- At a robot's elbow a cable conduit ends and a ring holder for torch hoses needs a seat. One piece holds both.
- Datum: the conduit's centre, on the plane of two cast lugs.
- The lugs have M8 threads at x = −37.5, y = ±34.4.
- The conduit is 34 thick. Its flanged fitting sits on the lug side, with two M6 screws at y = ±28.
- The holder stands on the other face: foot over x = 26 to 66, y = 0 to 36, two M6 screws at (36, 27) and (56, 27).
- An earth wire with an M5 terminal also ends here.
- The elbow motor's plugs come out to x = −64.
- The hoses drag with 100 N along y, 120 above the holder's seat.
- Yearly need: 300.

All seats lie on two parallel faces, so a flat plate does it. I cut it by laser from S235, tap it and tumble it; it needs no bend.

The thickness is 6, so that the M6 screws of fitting and holder find a full diameter of thread in the plate itself. No nuts are needed where a hand hardly reaches. A 38 hole passes the conduit, with 6 mm of steel between its edge and the threads beside it.

The outline runs from x = −47, well clear of the motor's plugs, to x = 70, so the holder's foot is fully supported. The corner away from the holder is cut off. The drag tips the plate with 100 × 0.126 = 12.6 N m. Across lugs 69 apart that is 183 N a screw, little for M8. The earth terminal gets an M5 thread near the lugs.

The part in CadQuery (millimetres):

```python
"""Conduit bracket."""

import math
import cadquery as cq


def polar(radius, angle):
    return radius * math.cos(math.radians(angle)), radius * math.sin(math.radians(angle))


CLEAR = {3: 3.4, 4: 4.5, 5: 5.5, 6: 6.6, 8: 9, 10: 11, 12: 13.5, 16: 17.5, 20: 22}
CONDUIT_WAY = 38
CONDUIT_SCREWS = [(0, -28), (0, 28)]
HOLDER_SCREWS = [(27, -10), (27, 10)]
BRACKET_LUGS = [polar(133, a - 110) for a in (95, 125)]
BRACKET_SHEET = 6
BRACKET_MOUTH = 166
BRACKET_OUTLINE = [(-47, -47, 8), (20, -47, 18), (70, -8, 12), (70, 47, 8), (-47, 47, 8)]  # elbow conduit bracket
BRACKET_HOLES = [(x - BRACKET_MOUTH, y) for x, y in BRACKET_LUGS]
BRACKET_HOLDER = 46

BRACKET_THREADS = CONDUIT_SCREWS + [(BRACKET_HOLDER - v, u) for u, v in HOLDER_SCREWS]
BRACKET_EARTH = [(-32, -8)]

bracket = cq.Workplane("XY").polyline([p[:2] for p in BRACKET_OUTLINE]).close().extrude(BRACKET_SHEET)
for u, v, radius in BRACKET_OUTLINE:
    corner = cq.selectors.NearestToPointSelector((u, v, BRACKET_SHEET / 2))
    bracket = bracket.edges("|Z").edges(corner).fillet(radius)

bracket = (
    bracket.faces(">Z")
    .workplane(origin=(0, 0, 0))
    .hole(CONDUIT_WAY)
    .pushPoints(BRACKET_HOLES)
    .hole(CLEAR[8])
    .pushPoints(BRACKET_THREADS)
    .hole(6)
    .pushPoints(BRACKET_EARTH)
    .hole(5)
)

result = bracket
```
